Four thruster pods stand off the hull of a small underwater vehicle. A web holds each pod and brings its wires across dry.

Datum: the wires' crossing; x runs aft, parallel to both tubes.
- Hull: aluminium tube, 110 mm outside. Pod: aluminium tube, 35 mm outside, parallel to it, with the axes 90 mm apart.
- Both tubes have a 9.5 mm hole at x = 0. A sleeve of that size lines the way and passes five thin wires with their plugs.
- The pod runs from x = -68 to x = 94. Its front 16 mm and rear 24 mm are bored for seals and should be kept clear of heat.
- Thrust: 15 N along the pod, both ways, plus knocks in handling.
- The way must stay dry at 10 bar.
- 80 a year.

A bracket and a separate cable gland would give every pod another seal. A solid web welded all round to both tubes carries the pod and encloses the wires, so I cut it from 6061 flat bar like the tubes.

It is 100 mm long and 14 mm thick with round ends, so the weld runs round without a corner. It spans x = -30 to 70. That stops it at the start of the pod's rear seat and 22 mm short of the front one. So the pod's rear end is not clear of heat: the weld runs round the web's end, and a 3 mm bead covers the first 3 mm of the seat's length. A seat bored beforehand would warp there. I therefore ask the pod's designer to leave the rear end at the tube's raw 30 mm bore until the web is welded on, and only then to bore the seat to its 31 mm, 24 mm deep. That leaves 0.5 mm a side to cut the weld's distortion away. The hull runs 108 mm further aft than the pod, so the boring bar has to reach 132 mm, close beside the hull. 15 N on a 35 mm arm is only 0.5 N m, so knocks and weld length set the size.

The gap between the tubes is 17.5 mm. Both edges are hollowed with a ball mill to radii of 55 and 17.5 mm, which makes the web about 19.4 mm high at its faces, so 22 mm bar is enough. The 9.5 mm way leaves 2.25 mm of metal on each side.

The model, in CadQuery:

```python
"""Pod web."""

import cadquery as cq

HULL_D = 110
POD_RADIUS = 90
WAY_X = 104
WAY_D = 9.5
WEB_X, WEB_T = (74, 174), 14  # it ends where the pod's rear seat starts, which is bored after welding
POD_D = 35
WEB_GAP = POD_RADIUS - (HULL_D + POD_D) / 2
WEB_BAR = 22

tubes = (
    cq.Workplane("YZ", origin=(WEB_X[0] - WAY_X - 1, 0, 0))
    .moveTo(0, -(WEB_GAP + HULL_D) / 2)
    .circle(HULL_D / 2)
    .moveTo(0, (WEB_GAP + POD_D) / 2)
    .circle(POD_D / 2)
    .extrude(WEB_X[1] - WEB_X[0] + 2)
)

web = (
    cq.Workplane("XY")
    .moveTo(sum(WEB_X) / 2 - WAY_X, 0)
    .slot2D(WEB_X[1] - WEB_X[0], WEB_T)
    .moveTo(0, 0)
    .circle(WAY_D / 2)
    .extrude(WEB_BAR / 2, both=True)
    .cut(tubes)
)

result = web
```
